- Hangs a servo motor under two shelves in a robot's base, and lets its belt be tensioned.
- Datum: the motor's axis; x along the belt.
- Motor: 80 mm square, 2.9 kg, pilot 70 mm across and 2.5 high, four M6 screws on a 90 mm circle at 45°, put in from the motor's side.
- Shelves: M5 threads at x ±24, y ±49.5, reached from below. The shelves face the plate's upper side.
- Belt adjustment: 2 mm each way.
- Belt pull: about 200 N at peak torque, reversing.
- Dry, closed space with some condensation.
- One per robot, 1,000 a year.

The motor's screws come from its own side, so the plate has to hold their threads. In 6 mm steel an M6 gets six full turns. Aluminium of that thickness would give weaker threads for a motor that is changed in service.

A flat blank, 88 × 114 mm, is laser cut from S235. The four M6 holes are then drilled and tapped in a jig, and zinc keeps off rust.

The centre hole is 70.2 mm, so the pilot drops in and places the motor. Four slots, 5.5 mm wide with 4 mm of travel, lie along the belt and give the 2 mm each way. They sit outside the motor's square body, where a key reaches the screws from below.

The part in CadQuery (millimetres):

```python
"""J1 motor plate."""

import cadquery as cq

CLEARANCE = {5: 5.5}

# An AC servo: its pilot, bolt circle and screws
PILOT = 70
CIRCLE = 90
MOTOR_SCREW = 6
SCREWS = 4

# A motor's sliding plate. The motor seats on z = 0, and the belt runs along +x.
WIDTH, HEIGHT, THICKNESS = 88, 114, 6
CORNER = 8
SLOT_TRAVEL = 4
SLOT_SPACING = (48, 99)
SCREW = 5


result = (
    cq.Workplane("XY")
    .rect(WIDTH, HEIGHT)
    .extrude(THICKNESS)
    .edges("|Z")
    .fillet(CORNER)
)

# Motor pilot
result = result.cut(cq.Workplane("XY").circle(PILOT / 2 + 0.1).extrude(THICKNESS))

# Slots for the plate's screws
result = result.cut(
    cq.Workplane("XY")
    .rarray(*SLOT_SPACING, 2, 2)
    .slot2D(SLOT_TRAVEL + CLEARANCE[SCREW], CLEARANCE[SCREW])
    .extrude(THICKNESS)
)

# Motor threads, at their nominal diameter
result = result.cut(
    cq.Workplane("XY")
    .polarArray(CIRCLE / 2, 180 / SCREWS, 360, SCREWS)
    .circle(MOTOR_SCREW / 2)
    .extrude(THICKNESS)
)
```
